- Job: close the open outer side and underside of a housing on a walking trainer's left arm, over a cable connector.
- Datum: the housing's rear lower corner, x forward, z up, y inward from the mounting bar's face.
- Housing: 131 long, 163.5 high. Its inner wall starts at y = 100.5. Its front wall is 6 thick and ends at z = 21.5, above the open underside.
- Mounting bar: M5 threads at x = 29, z = 48.5, 81.5 and 114.5.
- Cable: 11 mm, already plugged in when the cover goes on. It leaves downward at x = 25, y = 46.5.
- Earth terminal: an M4 screw through the underside at x = 72, y = 18.5.
- The trainer's own powered thigh swings up under the front end, where it could trap a finger. Further in than y = 12, stay above a line from (80, -2) to (125, 18), which leaves 28 for a finger over the fully raised thigh. Set for wide hips, the thigh sits up to 24 further out, under the face too.
- Indoors, wiped clean. 100 a year.

Two sides have to be closed by one part that goes on last, so I fold it from 1.5 mm DC01, laser-cut and powder coated. The face carries three screw holes. The floor reaches 102 mm in from the outer face, and 18 mm lips lap the housing's front and rear with 0.5 mm of play. The top has no lip, as the housing's own plate closes it.

The cable is in place first, so its 16 mm opening is a slot that runs in from the floor's inner edge. A grommet then lines its round end.

At the front the floor bends up by 25° and leaves 28 mm for a finger over the fully raised thigh. The face runs on down past this ramp and hides it, with its lower corner cut off. Set for wide hips, though, the thigh comes up under that edge and leaves only 15 mm, where a finger needs 25. The face must be cut back along the ramp's underside before the cover is used. The earth screw has its own hole in the flat part of the floor. On the inside, a 10 mm circle round it is masked before coating, so that the terminal meets bare steel.

The part in build123d (millimetres):

```python
"""Left side cover: x forward, y up, z inward from the face's outer side. The brief's datum lies at (273, -74.5, 1.5)."""

import math
from build123d import *

SHEET, SHEET_R = 1.5, 1.5  # covers, and their inside bend radius
PLATE = 5
CLEAR = {3: 3.4, 4: 4.5, 5: 5.5, 6: 6.6, 8: 9, 10: 11}
CASE_REAR, CASE_FRONT, CASE_IN, CASE_OUT, CASE_BOTTOM, CASE_TOP = 273, 404, 236, 344, -74.5, 84
CASE_T = 6
RAMP_X, RAMP_ANGLE, RAMP_TOP = 353, 25, -53  # behind its face the housing's floor rises, and leaves 28 for a finger over the fully flexed thigh
CASE_CORNER = (16, 8)
CASE_SCREWS = [(302, z) for z in (40, 7, -26)]
EARTH_SCREW = (345, 324)
CASE_LIP, CASE_NOTCH, NOTCH_W = 18, (298, 296), 16


def bent_line(corners, radii, shift=0):
    """Lines and tangent arcs through the corners, shifted to the left."""
    points = [Vector(*c) for c in corners]
    radii = radii if isinstance(radii, (list, tuple)) else [radii] * (len(points) - 2)
    ways = [(b - a).normalized() for a, b in zip(points, points[1:])]
    left = [Vector(-w.Y, w.X) * shift for w in ways]
    edges, here = [], points[0] + left[0]
    for k, radius in enumerate(radii):
        back = radius * math.tan(math.radians(ways[k].get_angle(ways[k + 1])) / 2)
        start, end = points[k + 1] - ways[k] * back + left[k], points[k + 1] + ways[k + 1] * back + left[k + 1]
        edges += [Edge.make_line(here, start), Edge.make_tangent_arc(start, ways[k], end)]
        here = end
    return edges + [Edge.make_line(here, points[-1] + left[-1])]


def strip(corners, thickness, inside):
    """The section of a bent sheet, from the corners of its middle line and the inside radii."""
    radii = [r + thickness / 2 for r in inside] if isinstance(inside, (list, tuple)) else inside + thickness / 2
    one, other = (bent_line(corners, radii, side * thickness / 2) for side in (1, -1))
    return Face(Wire([*one, Edge.make_line(one[-1] @ 1, other[-1] @ 1), *other, Edge.make_line(other[0] @ 0, one[0] @ 0)]))


def pan(x0, x1, y0, y1, lips):
    """A sheet under z = 0 with lips folded down; lips gives their heights at x0, x1, y0 and y1, 0 for none."""
    half, corner = SHEET / 2, SHEET + SHEET_R + 0.5
    with BuildPart() as piece:
        for plane, (a, b), (lip_a, lip_b), (c, d), (lip_c, lip_d) in (
                (Plane.XZ, (x0, x1), lips[:2], (y0, y1), lips[2:]), (Plane.YZ, (y0, y1), lips[2:], (x0, x1), lips[:2])):
            start = [(a + half, -lip_a), (a + half, -half)] if lip_a else [(a, -half)]
            end = [(b - half, -half), (b - half, -lip_b)] if lip_b else [(b, -half)]
            c, d = c + corner * bool(lip_c), d - corner * bool(lip_d)
            middle = (c + d) / 2
            with BuildSketch(plane.offset(middle if plane == Plane.YZ else -middle)):
                add(strip(start + end, SHEET, SHEET_R))
            extrude(amount=(d - c) / 2, both=True)
    return piece.part


def side_cover():
    """For the right arm: x forward, y up, z outward from its face."""
    out, floor, relief, gap = SHEET + 0.5, CASE_OUT - CASE_IN - CASE_T, SHEET + SHEET_R + 0.5, 2
    front, bottom, middle = CASE_FRONT + out, CASE_BOTTOM - SHEET, CASE_BOTTOM - SHEET / 2
    knee, end = RAMP_X + SHEET, CASE_FRONT - CASE_T
    with BuildPart() as cover:
        add(pan(CASE_REAR - out, front, bottom, CASE_TOP + PLATE, [CASE_LIP, CASE_LIP, floor, 0]))
        with BuildSketch():  # the floor and the front lip stop short of the corner
            with Locations((RAMP_X, bottom)):
                Rectangle(front - RAMP_X, RAMP_TOP - bottom, align=Align.MIN)
        extrude(amount=-floor, mode=Mode.SUBTRACT)
        with BuildSketch():  # the face runs on into it
            Polygon((RAMP_X, bottom + relief), (RAMP_X + gap, bottom + relief), (RAMP_X + gap, bottom), (front - CASE_CORNER[0], bottom), (front, bottom + CASE_CORNER[1]),
                    (front, RAMP_TOP - gap), (front - relief, RAMP_TOP - gap), (front - relief, RAMP_TOP), (RAMP_X, RAMP_TOP), align=None)
        extrude(amount=-SHEET)
        with BuildSketch(Plane.XY.offset(-floor)):
            add(strip([(RAMP_X, middle), (knee, middle), (end, middle + (end - knee) * math.tan(math.radians(RAMP_ANGLE)))], SHEET, SHEET_R))
        extrude(amount=floor - relief - SHEET, dir=(0, 0, 1))
        with Locations(*CASE_SCREWS):
            Hole(CLEAR[5] / 2, SHEET)
        with BuildSketch(Plane.XZ.offset(-CASE_BOTTOM)):  # the leg's cable leaves here
            with Locations((CASE_NOTCH[0], -floor)):
                SlotCenterToCenter(2 * (CASE_NOTCH[1] - CASE_OUT + floor), NOTCH_W, rotation=90)
            with Locations((EARTH_SCREW[0], EARTH_SCREW[1] - CASE_OUT)):
                Circle(CLEAR[4] / 2)
        extrude(amount=SHEET, mode=Mode.SUBTRACT)
    return cover.part


result = mirror(side_cover(), Plane.XY)
```
